An air cylinder turns a gear through this rack. Datum: x along the rod from the gear's centre line, at the end of the push; mm.

1. Gear: 62 teeth, module 2, 20°, axis 73 in front of the rod's axis. Its teeth bear over 16.5, from 9 below the rod's axis to 7.5 above it. At the end of the push one tooth, marked by a dot on the gear's underside, points straight at the rack, at x = 0.
2. Travel 53, toward −x and back. Push 1.37 kN, pull 1.15 kN.
3. The rod ends in an M10 bolt with a hexagon head, 16 across flats and 6.4 high, whose outer face is at x = −24.3. The rod must feel no side load.
4. At x = 94 the rack presses on an absorber's button.
5. A bronze guide, x = −36 to 36, has a slot 22.1 high and a back wall 13.05 behind the rod's axis.
6. At both ends the rack enters a 35 mm bore round the rod's axis.
7. The gear is pushed into mesh from below, unseen.
8. 300 a year.

Sliding faces and teeth both wear, so the bar is 42CrMo4: milled, induction hardened, and ground where it slides.

The section is 26 × 22. Its diagonal of 34.1 passes the 35 bore, and it fills the guide's slot with 0.05 to spare above, below and behind. The length of 130 runs from the bolt to the absorber.

A T-slot takes the bolt's head with 0.5 to each side, so the rod pushes and pulls but cannot be bent. The lips are 5 thick: 1,150 / (2 × 5 × 22) = 5 MPa in shear.

The gear's tips cross the rack's front up to 22.3 each side of centre. With 53 of travel, about 98 of the rack must be toothed, which takes 16 spaces. Tooth stress is 1,370 / (16.5 × 2 × 0.48) = 86 MPa.

The lower front edge has a 1.5 chamfer to lead the gear in, and a dot underneath marks the right tooth space.

CAD program (CadQuery, mm):

```python
"""Rack. Along +X from its slotted end, on the rod's axis, with its teeth toward -Y."""

from math import pi, radians, tan
import cadquery as cq

ROD_Y = 73
T_NECK_W, T_LIP, T_HEAD_W, T_HEAD_L = 11, 5, 17, 6.7
MODULE, TEETH, PRESSURE_ANGLE, BACKLASH = 2, 62, 20, 0.08
PITCH_R = MODULE * TEETH / 2
RACK_START, RACK_L, RACK_W, RACK_H, RACK_GAPS = -36, 130, 26, 22, range(-3, 13)
MARK_D = 2.5
RACK_MARK_Y = 67.3

TOOTH_LEAD = 1.5
RACK_PITCH_Y = PITCH_R - ROD_Y
RACK_GAP_XS = [k * pi * MODULE - RACK_START for k in RACK_GAPS]
RACK_MARK = (-RACK_START, RACK_MARK_Y - ROD_Y, -RACK_H / 2)


def half(rise):
    return pi * MODULE / 4 + BACKLASH / 2 - rise * tan(radians(PRESSURE_ANGLE))


rack = (
    cq.Workplane("XY")
    .box(RACK_L, RACK_W, RACK_H, centered=(False, True, True))
    .edges("<Y and <Z")
    .chamfer(TOOTH_LEAD)
)

gap = (
    cq.Workplane("XY")
    .polyline([(s * half(rise), rise) for s, rise in ((-1, -MODULE), (1, -MODULE), (1, 1.25 * MODULE), (-1, 1.25 * MODULE))])
    .close()
    .extrude(RACK_H, both=True)
)
for x in RACK_GAP_XS:
    rack = rack.cut(gap.translate((x, RACK_PITCH_Y, 0)))

t_slot = (
    cq.Workplane("XY")
    .box(T_LIP + 1, T_NECK_W, 2 * RACK_H, centered=(False, True, True))
    .union(
        cq.Workplane("XY", origin=(T_LIP, 0, 0))
        .box(T_HEAD_L, T_HEAD_W, 2 * RACK_H, centered=(False, True, True))
    )
)
rack = rack.cut(t_slot)

# A 90 degree cone: a dot
mark = cq.Solid.makeCone(MARK_D / 2, 0, MARK_D / 2, pnt=cq.Vector(*RACK_MARK), dir=cq.Vector(0, 0, 1))
rack = rack.cut(cq.Workplane(obj=mark))

result = rack
```
